The snap action of a hand-operated circuit breaker comes from a toggle: two pairs of links that meet at a knee, pulled past centre by two springs. This is the pin at that knee. One per breaker, 3,000 a year.

All positions are from the breaker's middle plane, the same on both sides:
- upper links from 1.8 to 3.8 mm, bores 2.97 mm; the pin must sit fast in these
- lower links from 4 to 6 mm, bores 3.1 mm; these turn on it
- extension springs on axes at 9.2 mm, 6 mm across, of 1 mm wire, hooked over the pin
- rivet heads in the frame at 12 mm, between which the knee swings

Each spring pulls with up to 45 N as the handle is thrown, and lets go with a snap. The hooks must neither slip off nor let the coils rub on the links. The joint is greased once, at assembly, and works in air of 0 to 50 °C and warmer near the heaters.

The same 3 mm diameter has to press into one pair of links and turn in the other. The press fit is only 0.03 mm, so the pin is ground centreless after turning. I take 42CrMo4, blackened, because hard spring wire works on it at every operation and would soon wear mild steel.

It is 23 mm long, which leaves 0.5 mm to the rivet heads at each end. Both ends have a 0.4 mm chamfer to start them in the links.

Two grooves, 1.2 mm wide and 2.2 in diameter, hold the hooks at 9.2 mm from the middle. A spring's coils then run 0.2 mm clear of the lower link; on a plain pin the hook could creep inward until they rubbed.

Bending is greatest where the pin leaves the upper link, if the lower one gives no support: 45 N x 5.4 mm / 2.65 mm³ = 92 MPa. In the groove it is under 30 MPa, so the smaller diameter there does no harm.

The model, in OpenSCAD:

```openscad
// Knee pin.

$fn = 96;

EDGE_BREAK = 0.4;
PIN_D = 3;
KNEE_PIN_L = 23;
TOGGLE_SPRING_X = 9.2;
HOOK_GROOVE_D = 2.2;
HOOK_GROOVE_W = 1.2;

eps = 0.01;

// A pin about the origin, along z, with both ends chamfered.
module pin(d, length) {
    hull() {
        cylinder(d = d, h = length - 2 * EDGE_BREAK, center = true);
        cylinder(d = d - 2 * EDGE_BREAK, h = length, center = true);
    }
}

// The ring to cut away for a groove that leaves a core of diameter d.
module groove(d, width) {
    difference() {
        cylinder(d = 2 * d, h = width, center = true);
        cylinder(d = d, h = width + 2 * eps, center = true);
    }
}

difference() {
    pin(PIN_D, KNEE_PIN_L);
    for (z = [-TOGGLE_SPRING_X, TOGGLE_SPRING_X])
        translate([0, 0, z])
            groove(HOOK_GROOVE_D, HOOK_GROOVE_W);
}
```
